- Carries the swing of a gear lever through the wall of an oil-filled gearbox to a crank inside.
- Distances count outward from the wall's inner face.
- Wall: bore 16 mm, 25 mm long, with a tapered lead-in over its first 3 mm. The shaft goes in from inside, with its O-ring on.
- O-ring: 12 x 2 mm. Splashed oil must not get out.
- Crank: 10 mm thick, bore 16 mm, from -10.5 to -0.5 mm. It must turn with the shaft and never work loose, because it can't be reached once the gearbox is closed.
- Lever hub: bore 16 mm, from 25.5 to 47.5 mm, with a 6 mm slotted spring pin across it at 36 mm. It is taken off for service.
- Motion: 60 degrees, by hand, at rest only.
- Load: 40 N on a knob 194 mm from the axis.
- Yearly quantity: 40.

The lever puts 40 N x 0.194 m = 7.8 N m into this shaft, so sealing and assembly decide its shape more than strength.
- S355 welds well, and the crank is welded on, so it can't work loose.
- The shaft is turned to 15.96 mm, which gives it 0.04 mm of play in the wall.
- It is 55.5 mm long, from the crank's inner face to 2.5 mm short of the bottom of the hub's bore.
- The O-ring's groove has a 12.8 mm floor. That leaves 1.6 mm for the 2 mm cord, a squeeze of 20%. The groove lies in the middle of the wall, well past the lead-in.
- The groove is also the weakest section: 7.8 N m gives about 19 MPa of shear there.
- The 6 mm cross hole is drilled, which is enough for a slotted pin. The pin can be driven out, so the hub comes off again from outside.

CAD program (build123d, mm):

```python
"""Shift shaft.

z = 0 is the crank's inner face, at -10.5 mm from the wall's inner face, and z runs outward.
ROOM_Y and CASE_Y are the wall's inner and outer faces, counted from the middle of the gearbox.
"""

from build123d import *

RUN = 0.04  # off a shaft that slides or turns
ROOM_Y = 200
CASE_Y = 225
CRANK_T = 10
SHIFT_SHAFT_D = 16
CRANK_Y, SHIFT_PIN_Y, SHIFT_PIN_D, SHIFT_END_Y = ROOM_Y - 0.5 - CRANK_T, 236, 6, 245
HANGING = (Align.CENTER, Align.CENTER, Align.MAX)


def radial(r, z, angle=0):
    """A place on a round piece that looks outward, its X axis along the piece."""
    return Rot(0, 0, angle) * Plane((r, 0, z), (0, 0, 1), (1, 0, 0)).location


def drill(places, d, depth):
    with Locations(*places):
        Cylinder(d / 2, depth, align=HANGING, mode=Mode.SUBTRACT)


def outline(points, plane=Plane.XY):
    with BuildSketch(plane) as sketch:
        with BuildLine():
            Polyline(*points, close=True)
        make_face()
    return sketch.sketch


def half_section(*points):
    """A turned shape by its (radius, z) corners."""
    return outline(points, Plane.XZ)


def lands(start, *steps, edge=1, corner=0):
    """A turned shape from z = start, one (diameter, z of its end) a step. edge chamfers both ends and corner the shoulders, unless a step gives its own chamfer."""
    radii, zs, points = [0, *(step[0] / 2 for step in steps), 0], [start, *(step[1] for step in steps)], []
    for k, (d, _, *own) in enumerate(steps):
        for z, beside, inward in ((zs[k], radii[k], 1), (zs[k + 1], radii[k + 2], -1)):
            size = min(own[0] if own else corner if beside else edge, d / 2 - beside)
            points += [(d / 2 - size, z), (d / 2, z + inward * size)][::inward] if size > 0 else [(d / 2, z)]
    return half_section((0, start), *dict.fromkeys((round(r, 6), round(z, 6)) for r, z in points), (0, zs[-1]))


groove, d = (ROOM_Y + CASE_Y) / 2 - CRANK_Y, SHIFT_SHAFT_D - RUN
with BuildPart() as shaft:
    revolve(lands(0, (d, groove - 1.3), (12.8, groove + 1.35), (d, SHIFT_END_Y - CRANK_Y), corner=0.2))
    drill([radial(SHIFT_SHAFT_D / 2, SHIFT_PIN_Y - CRANK_Y)], SHIFT_PIN_D, SHIFT_SHAFT_D)

result = shaft.part
```
